Seven of these skids go under each loader bucket, 10,500 a year, to keep its 6 mm floor off abrasive ground and to stiffen it lengthwise when the front edge pries at a stone with 20 kN. Measured forward from the bucket's rear ground line, the floor and the heel's sole form one flat underside, 13 mm above the ground, from x = 87 to the rear face of a 13 mm thick cutting edge at x = 728, whose underside lies on the ground; the skid is joined to that face and must carry load across it.

The skid has to wear slowly and also act as a rib, so it is one unbroken flat bar of 450 HB wear steel, 76 × 13 mm. At 13 mm it lies flush with the underside of the cutting edge, so the joint between them leaves no step.

It is 658 mm long and reaches back to x = 70, past the start of the sole. The rear end is free, so the sawn length need not be close.

The front end is bevelled at 45° across the full thickness. Its top corner butts against the cutting edge, and the groove opens downward, where the welder can fill it. Steel this hard is preheated before welding. Stock bar and a saw are all it needs.

The part in CadQuery (millimetres):

```python
"""Wear bar. Here x = 0 is its rear end, 70 mm forward of the bucket's rear ground line; z = 0 is the ground."""

from math import radians, tan
import cadquery as cq

EDGE_X = 728
EDGE_T = 13
WEAR_X = 70
WEAR_W = 76
WEAR_BEVEL = 45  # weld groove against the cutting edge

# Rib and skid in one: runs unbroken under floor and heel, flush with the cutting edge
length, groove = EDGE_X - WEAR_X, EDGE_T * tan(radians(WEAR_BEVEL))
result = (
    cq.Workplane("XZ")
    .polyline([(0, 0), (length - groove, 0), (length, EDGE_T), (0, EDGE_T)])
    .close()
    .extrude(WEAR_W / 2, both=True)
)
```
